A 26 mm cable conduit climbs a robot's arm and is held at two raised pads, each 72 x 200 mm. The part goes between pad and cable saddles and must also cover three open 6.6 mm holes in the pad, at 0 and ±60 along it, 6 mm off its centreline. From the pad's centre there are M6 threads, right through its 15 mm of metal, at ±26 across and at 88, 29 and -88 along. Two saddles, 2 mm thick with holes 52 apart, sit at 88 and 29. One pad is turned end for end, so the same part must fit both ways round. Loads are the conduit's weight and its tug as the arm swings, in dusty, splashed air. 600 a year.

A flat plate is enough, since the saddles' screws pass through it into the arm and take the conduit's tug directly. It is laser-cut from 5 mm S235 and powder-coated.

Its outline matches the pad, 72 x 200 mm with 4 mm corners, so it covers the three open holes whichever way round it lies: they stay near the centreline, while its own holes are 26 mm out.

Six clearance holes of 6.6 mm meet the threads. Four are shared with the saddles, and the pair at -88 holds the free end. With M6 x 20 screws throughout, 13 mm of thread engages under the saddles and 15 mm at the free end, both within the 15 available. The plate stays closed midway between the saddles. The pad has no threads there and no saddle needs any, so a further pair of holes would only gather dust and water against the arm.

The part in CadQuery (millimetres):

```python
"""Clamp plate."""

import cadquery as cq

CLEAR = {3: 3.4, 4: 4.5, 5: 5.5, 6: 6.6, 8: 9, 10: 11, 12: 13.5, 16: 17.5}                   # ISO 273 medium
CLAMP_PLATE = (72, 200)
SADDLE_PITCH = 52
SADDLE_ROWS = (88, 29)

CLAMP_HOLES = [(way * SADDLE_PITCH / 2, y) for y in (*SADDLE_ROWS, -SADDLE_ROWS[0]) for way in (-1, 1)]
THICKNESS = 5

result = (
    cq.Workplane("XY")
    .box(*CLAMP_PLATE, THICKNESS, centered=(True, True, False))
    .edges("|Z")
    .fillet(4)
    .cut(cq.Workplane("XY").pushPoints(CLAMP_HOLES).circle(CLEAR[6] / 2).extrude(THICKNESS))
)
```
